Buoyancy is short at the tail of an underwater vehicle that works at 300 m. One block should fill the space just ahead of the plate that holds the tether. The datum is the block's front face, on the hull's axis.
- The space is 45 mm long, between another block and the plate, which trap this one.
- The tail's inner wall is a sphere of 106.5 mm radius, centred 8 mm ahead of the datum. It comes in two halves that close from the sides.
- Four fin sockets on these halves, at 45 degrees, are 24 mm wide and reach in to 88 mm from the axis.
- Four 10 mm tubes run through at 40 mm to the side and 53 mm up or down.
- On the plate's front sits an optical socket: flange 56 x 28 x 5 mm, body 22 mm across and 44 mm long, pigtail ahead.
- At least 8 N of lift in seawater. 30 a year.

Closed-cell PVC foam of 250 kg/m³ stands 300 m and mills easily, so the block is cut from a 45 mm slab.

The wall curves inward toward the stern. A radius of 95 mm clears it by 1 mm at 38 mm from the front; the last 7 mm step down to 91 mm. Two plain steps are quicker to mill than a sphere and lose little foam.

The fin sockets arrive sideways with the tail's halves, so their four notches, 32 mm wide, run straight out to the sides. Holes of 10.5 mm let the slab slide over the four tubes. A 24 mm hole passes the optical socket's body, and a round recess, 58 mm across and 6 mm deep, takes its flange at any angle.

About 1.15 litres remain: 1.15 × (1.025 − 0.25) × 9.81 = 8.7 N of lift.

The model, in CadQuery:

```python
"""Stern foam."""

import cadquery as cq


def four(x, y):
    return [(-x, -y), (x, -y), (x, y), (-x, y)]


HULL_D = 220
HULL_R = HULL_D / 2
SPACER_LENGTH = 90
CHEEK_TABS = four(40, 53)
TAIL_FOAM_T = SPACER_LENGTH / 2
TAIL_FOAM_HOLE = 10.5
SOCKET_NOTCH = (67, 69, 32)  # centre of each notch's round inner end, to the side (x) and up or down (y), and the notch's width; the fins' sockets slide in here
STERN_FOAM_R, STERN_FOAM_STEP, STERN_FOAM_HOLE, STERN_FOAM_RECESS = 95, (91, 7), 24, (58, 6)


def notched_disc(radius):
    """A foam slab in the tail."""
    y, z, width = SOCKET_NOTCH
    notches = (
        cq.Workplane("XY")
        .pushPoints(four(y + HULL_R / 2, z))
        .slot2D(HULL_R + width, width)
        .extrude(TAIL_FOAM_T)
    )
    return (
        cq.Workplane("XY")
        .circle(radius)
        .pushPoints(CHEEK_TABS)
        .circle(TAIL_FOAM_HOLE / 2)
        .extrude(TAIL_FOAM_T)
        .cut(notches)
    )


def rebate(radius, depth):
    """What is stepped down at the rear of a slab in the tail."""
    return (
        cq.Workplane("XY")
        .workplane(offset=TAIL_FOAM_T)
        .circle(HULL_R)
        .circle(radius)
        .extrude(-depth)
    )


def make_stern_foam():
    recess, depth = STERN_FOAM_RECESS
    return (
        notched_disc(STERN_FOAM_R)
        .cut(rebate(*STERN_FOAM_STEP))
        .faces(">Z")
        .workplane(origin=(0, 0, TAIL_FOAM_T))
        .cboreHole(STERN_FOAM_HOLE, recess, depth)
    )


result = make_stern_foam()
```
